- Output shaft of a planetary gearbox: three planets pull it round, and a rack pinion is bolted to its face. Distances are measured back from that face.
- Pinion: 19.98 spigot 5 long, eight M6 on a 31.5 circle, two 5 mm dowels on a 41 circle, 50 mm hub.
- Output seal lip on 65, from 6 to 13.
- Taper roller bearings, bore 55: 13.5 to 30.5, and 51.5 to 68.5. They must be preloaded against each other.
- Planets: 31.0 over tips, in sets 18.1 long centred at 41, on a 21.12 radius, with 6 × 40 pins.
- Pin retainer: a plate 50 across and 1 thick, over the pins' rear ends at 62.5, with three M3 on a 40 circle between the pins.
- The ring teeth round the planets are 70.6 inside.
- From the rear: a 14.4 mm sun up to 29.2, a 26 mm hub up to 57, a 49 mm seal boss up to 66. Room ends at 75.8.
- 140 N m, 2.2 kN a pin; from the rack 4.88 kN sideways and 1.61 kN along the axis, 23 in front of the face and 30.8 off the axis; double in a stop.

The rack's side load and the planets' pull meet here, so flange and cage are one piece of tempered 42CrMo4. It is turned from bar, its windows are milled, and its seats are ground true to the reamed pin holes.

Three windows, 33 mm wide and 18.2 mm high, take the planet sets from the side with 1 mm round the tips. Each pin sits in 12.4 mm of wall behind the planet and 9.4 mm in front. The pins run inside the 55 mm bearing seats, where 3.4 mm of steel remains outside them.

The front seat is 0.02 mm tight. The rear one is only 0.01 mm tight, because its bearing has to slide while an M55 × 1 nut sets the preload. The thread for that nut is cut on the rear end.

The rear is bored in steps for seal boss, hub and sun. Solid steel between sun room and output recess keeps the grease in, and the M6 threads are blind. The seal track is hardened.

The part in CadQuery (millimetres):

```python
"""Carrier. Output flange and planet cage in one piece, with a bearing seat either side of the windows.

The solid stands on its rear end at z = 0, and its output face is at z = 75. Names that end in _Z are heights in the whole
gearbox; less CARRIER_Z, they are heights in this piece.
"""

import math
import cadquery as cq

EDGE = 0.3
LEAD_IN, LONG_LEAD_IN = 0.5, 0.8
SEAT_FIT = 0.02  # tight at the front bearing (m5)
CLOSE_FIT = 0.01  # tight at the rear bearing (k5)
PITCH = {3: 0.5, 4: 0.7, 6: 1, 8: 1.25, 14: 1.5}  # metric threads; M14 is the fine one
DRILL_POINT = 140
SHOULDER_FILLET = 0.8
UNDERCUT_W, UNDERCUT_DEPTH = 1, 0.2  # run-out of the wheel at a ground shoulder
NOSE_Z = 122
MODULE = 0.8
HELIX = 10
SUN_TEETH, PLANET_TEETH, PLANETS = 15, 37, 3
SUN_D, PLANET_D = (MODULE * teeth / math.cos(math.radians(HELIX)) for teeth in (SUN_TEETH, PLANET_TEETH))
ORBIT_R = (SUN_D + PLANET_D) / 2
GEAR_Z, GEAR_W = 79, 16
PIN_D = 6
PIN_L = 40
WASHER_T = 1
END_FLOAT = 0.1
BUSH_L = GEAR_W + END_FLOAT + 2 * WASHER_T
RETAINER_CIRCLE, RETAINER_ANGLE, RETAINER_THREAD, RETAINER_SCREW_L = 40, 180 / PLANETS, 3, 6
MAIN_BEARING = (55, 80, 17)
REAR_CUP_Z, FRONT_CUP_Z = 76.5, 97.5  # the shoulders either side of the ring teeth
REAR_CONE_Z, FRONT_CONE_Z = REAR_CUP_Z - MAIN_BEARING[2], FRONT_CUP_Z + MAIN_BEARING[2]
FRONT_SEAT_D = MAIN_BEARING[0] + SEAT_FIT
REAR_SEAT_D = MAIN_BEARING[0] + CLOSE_FIT
OUTPUT_SEAL = (65, 80, 7)
OUTPUT_Z, BOSS_D = 128, 50
OUTPUT_CIRCLE, OUTPUT_SCREWS, OUTPUT_THREAD = 31.5, 8, 6
OUTPUT_THREAD_DEPTH = 12
RECESS_D, RECESS_DEPTH = 20, 6
DOWELS = 2
DOWEL_D = 5
DOWEL_CIRCLE = 41
DOWEL_DEPTH = 8
DOWEL_ANGLE = 180 / OUTPUT_SCREWS
CARRIER_Z, CAGE_D = 53, 54
REAR_RECESS_D, PIN_Z, PIN_HOLE_DEPTH = 50.5, 65.5, PIN_L + 0.6
HUB_ROOM_D, HUB_ROOM_Z, SUN_ROOM_D, SUN_ROOM_Z = 28, 72, 16, 100
WINDOW_W, WINDOW_CORNER = 33, 3
WINDOW_H, WINDOW_Z = BUSH_L + END_FLOAT, GEAR_Z + GEAR_W / 2
CAGE_Z, CAGE_END_Z = WINDOW_Z - WINDOW_H / 2, WINDOW_Z + WINDOW_H / 2
NUT_THREAD = MAIN_BEARING[0]
NUT_RELIEF_D, NUT_RELIEF_W, NUT_TRAVEL = 53.6, 2, 1.3
NUT_H = REAR_CONE_Z - CARRIER_Z


def outline(base, *corners):
    """A turned outline as (diameter, height over base). A corner is (diameter, height), with its chamfer as a third size."""
    points = []
    for k, (d, z, *chamfer_size) in enumerate(corners):
        if not chamfer_size:
            points.append((d, z - base))
            continue
        for other in (corners[k - 1], corners[k + 1]):
            share = chamfer_size[0] / math.hypot((other[0] - d) / 2, other[1] - z)
            points.append((d + (other[0] - d) * share, z + (other[1] - z) * share - base))
    return points


def turned(points):
    """The solid of revolution about z with this half section of (diameter, height)."""
    return cq.Workplane("XZ").polyline([(d / 2, z) for d, z in points]).close().revolve(360, (0, 0, 0), (0, 1, 0))


def drill_depth(thread, depth):
    """Depth of the tap drill's full diameter under a blind thread."""
    return depth + 2 * PITCH[thread]


def tapped_hole(thread, depth, countersink=EDGE):
    """The room of a blind thread that goes down from z = 0: countersink, thread, tap drill and its point."""
    core, bottom = thread - PITCH[thread], drill_depth(thread, depth)
    point = core / 2 / math.tan(math.radians(DRILL_POINT / 2))
    return turned([(0, 0), (thread + 2 * countersink, 0), (thread, -countersink), (thread, -depth), (core, -depth), (core, -bottom),
                   (0, -bottom - point)]).val()


def planet_window():
    """The room of one planet in the cage, open toward +x. Its round floor leaves the legs between the windows their depth."""
    return (
        cq.Workplane("XY")
        .center(ORBIT_R + CAGE_D / 4, 0)
        .slot2D(CAGE_D / 2 + WINDOW_W, WINDOW_W)
        .extrude(WINDOW_H)
        .edges("not |Z")
        .fillet(WINDOW_CORNER)
        .val()
    )


CARRIER_SECTION = outline(
    CARRIER_Z,
    (REAR_RECESS_D + 2 * EDGE, CARRIER_Z), (NUT_THREAD, CARRIER_Z, LONG_LEAD_IN), (NUT_THREAD, REAR_CONE_Z),
    (REAR_SEAT_D, REAR_CONE_Z), (REAR_SEAT_D, CAGE_Z - LEAD_IN), (CAGE_D, CAGE_Z), (CAGE_D, CAGE_END_Z), (FRONT_SEAT_D, CAGE_END_Z + LEAD_IN),
    (FRONT_SEAT_D, FRONT_CONE_Z), (OUTPUT_SEAL[0], FRONT_CONE_Z, EDGE), (OUTPUT_SEAL[0], NOSE_Z, LEAD_IN),
    (BOSS_D, NOSE_Z), (BOSS_D, OUTPUT_Z, EDGE), (RECESS_D, OUTPUT_Z, LEAD_IN), (RECESS_D, OUTPUT_Z - RECESS_DEPTH),
    (0, OUTPUT_Z - RECESS_DEPTH), (0, SUN_ROOM_Z), (SUN_ROOM_D, SUN_ROOM_Z), (SUN_ROOM_D, HUB_ROOM_Z, LONG_LEAD_IN),
    (HUB_ROOM_D, HUB_ROOM_Z), (HUB_ROOM_D, PIN_Z, EDGE), (REAR_RECESS_D, PIN_Z), (REAR_RECESS_D, CARRIER_Z + EDGE))
NUT_RELIEF = (NUT_RELIEF_D, NUT_THREAD, NUT_H + NUT_TRAVEL - NUT_RELIEF_W, NUT_RELIEF_W)
FRONT_SEAT_UNDERCUT = (FRONT_SEAT_D - 2 * UNDERCUT_DEPTH, FRONT_SEAT_D, FRONT_CONE_Z - CARRIER_Z - UNDERCUT_W, UNDERCUT_W)


def groove_ring(floor_d, mouth_d, z, width):
    beyond = mouth_d + 1
    return turned([(floor_d, z), (beyond, z), (beyond, z + width), (floor_d, z + width)])


def from_below(z=0):
    """A face at height z that looks to the rear."""
    return cq.Workplane(cq.Plane(origin=(0, 0, z), xDir=(1, 0, 0), normal=(0, 0, -1)))


output_thread = tapped_hole(OUTPUT_THREAD, OUTPUT_THREAD_DEPTH)
retainer_thread = tapped_hole(RETAINER_THREAD, RETAINER_SCREW_L)
window = planet_window()

carrier = (
    turned(CARRIER_SECTION)
    .edges("%CIRCLE")
    .filter(lambda e: abs(e.radius() - BOSS_D / 2) < 1e-3 and abs(e.Center().z - (NOSE_Z - CARRIER_Z)) < 1e-3)
    .fillet(SHOULDER_FILLET)
)
for groove in (NUT_RELIEF, FRONT_SEAT_UNDERCUT):
    carrier = carrier.cut(groove_ring(*groove))

carrier = (
    carrier.copyWorkplane(cq.Workplane("XY", origin=(0, 0, CAGE_Z - CARRIER_Z)))
    .polarArray(0, 0, 360, PLANETS)
    .cutEach(lambda loc: window.moved(loc), True)
)

rear_face = from_below(PIN_Z - CARRIER_Z)
carrier = (
    carrier.copyWorkplane(rear_face)
    .polarArray(ORBIT_R, 0, 360, PLANETS)
    .cskHole(PIN_D, PIN_D + 2 * EDGE, 90, PIN_HOLE_DEPTH)
    .copyWorkplane(rear_face)
    .polarArray(RETAINER_CIRCLE / 2, RETAINER_ANGLE, 360, PLANETS)
    .cutEach(lambda loc: retainer_thread.moved(loc), True)
)

output_face = cq.Workplane("XY", origin=(0, 0, OUTPUT_Z - CARRIER_Z))
carrier = (
    carrier.copyWorkplane(output_face)
    .polarArray(OUTPUT_CIRCLE / 2, 0, 360, OUTPUT_SCREWS)
    .cutEach(lambda loc: output_thread.moved(loc), True)
    .copyWorkplane(output_face)
    .polarArray(DOWEL_CIRCLE / 2, DOWEL_ANGLE, 360, DOWELS)
    .cskHole(DOWEL_D, DOWEL_D + 2 * EDGE, 90, DOWEL_DEPTH)
)

result = carrier
```
